An air motor drives a wheelchair's wheel by ANSI 35 chain, with 9.525 mm pitch, 5.08 mm bushes and 4.8 mm between the link plates, which are 8.4 mm high. This sprocket sits on the motor's shaft and must turn 1.2 times for each turn of the wheel's 18-tooth sprocket. The shaft is 14 mm across and ends 15.5 mm from its shoulder, the datum; an M5 screw with a 20 mm washer closes the end. A key 5 mm wide and 14 mm long stands up to 9 mm from the shaft's axis. The chain's middle plane is 13.9 mm from the shoulder. Torque is 16 N·m in both directions, in pool spray, and 20 pieces are made a year.

Eighteen teeth divided by 1.2 gives 15. Their pitch radius is 22.9 mm, so the chain pulls with 16 / 0.0229 = 700 N.

I turn the blank from 303 stainless, which cuts freely and needs no plating in the spray, and mill the tooth gaps. The teeth are 4.2 mm wide, 0.3 mm clear of the link plates on each side.

The length is 16 mm, half a millimetre more than the shaft, so the washer clamps the sprocket and not the shaft's end. With the teeth flush at the outer face, their middle falls at 13.9 mm, in line with the chain.

The hub is 28 mm across. That leaves over 4 mm of wall outside the keyway and keeps the hub well inside the link plates, which come no nearer the axis than 18.2 mm. The key's side carries 2.3 kN on some 22 mm², about 100 MPa, roughly half the steel's yield.

The part in build123d (millimetres):

```python
"""Motor sprocket. z = 0 is its outer face, flush with the teeth; z runs inward to the shaft's shoulder at z = 16."""

from math import cos, pi, radians, sin, tan
from build123d import *

X = Vector(1, 0, 0)
Z = Vector(0, 0, 1)
CHAIN_PITCH = 9.525
BUSH_D = 5.08
TOOTH_WIDTH = 4.2
MOTOR_TEETH = 15
SPROCKET_LENGTH = 16
MOTOR_SHAFT = 14
MOTOR_KEY = 5
MOTOR_KEYWAY_TO = 9.3


def polar(radius, angle):
    return radius * cos(radians(angle)), radius * sin(radians(angle))


def outline(corners, plane=Plane.XY):
    """A polygon; a corner with a third number is rounded to that radius."""
    with BuildSketch(plane) as sketch:
        Polygon(*[corner[:2] for corner in corners], align=None)
        for corner in corners:
            if len(corner) > 2:
                fillet(sketch.vertices().sort_by_distance((*corner[:2], 0))[0], corner[2])
    return sketch.sketch


def half_section(corners):
    """Corners (radius, z) of a turned piece."""
    return outline(corners, Plane.XZ)


def block(x, y, z, mode=Mode.ADD):
    with Locations((x[0], y[0], z[0])):
        Box(x[1] - x[0], y[1] - y[0], z[1] - z[0], align=Align.MIN, mode=mode)


def keyway(width, to, length):
    block((0, to), (-width / 2, width / 2), (0, length), Mode.SUBTRACT)


def pitch_radius(teeth):
    return CHAIN_PITCH / 2 / sin(pi / teeth)


def tip_radius(teeth):
    return round(CHAIN_PITCH * (0.6 + 1 / tan(pi / teeth)) / 2, 1)


def sprocket_section(teeth, bore, hub):
    r, tip = bore / 2, tip_radius(teeth)
    return [(r + 0.5, 0), (tip, 0), (tip, TOOTH_WIDTH), (hub / 2, TOOTH_WIDTH), (hub / 2, SPROCKET_LENGTH - 0.5), (hub / 2 - 0.5, SPROCKET_LENGTH),
            (r + 0.5, SPROCKET_LENGTH), (r, SPROCKET_LENGTH - 0.5), (r, 0.5)]


def tooth_gaps(teeth):
    """Each gap is a seat for the bush between two flanks struck from the neighbouring seats."""
    seat, pitch = BUSH_D / 2 + 0.08, pitch_radius(teeth)
    centre, neighbour = Vector(pitch, 0), Vector(polar(pitch, -360 / teeth))
    flank = [neighbour + ((centre - neighbour).normalized() * (CHAIN_PITCH - seat)).rotate(Axis.Z, -angle) for angle in (0, 20, 40)]
    other = [Vector(p.X, -p.Y) for p in flank]
    with BuildSketch() as gap:
        with BuildLine():
            ThreePointArc(*flank)
            ThreePointArc(flank[0], centre - X * seat, other[0])
            ThreePointArc(*other)
            Line(flank[2], other[2])
        make_face()
    with BuildSketch() as gaps:
        with PolarLocations(0, teeth):
            add(gap.sketch)
    return gaps.sketch


MOTOR_SPROCKET_SECTION = sprocket_section(MOTOR_TEETH, MOTOR_SHAFT, 28)
section = MOTOR_SPROCKET_SECTION
teeth = MOTOR_TEETH
key = MOTOR_KEY
keyway_to = MOTOR_KEYWAY_TO

with BuildPart() as wheel:
    revolve(half_section(section), Axis.Z)
    extrude(tooth_gaps(teeth), TOOTH_WIDTH, dir=Z, mode=Mode.SUBTRACT)
    keyway(key, keyway_to, SPROCKET_LENGTH)

result = wheel.part
```
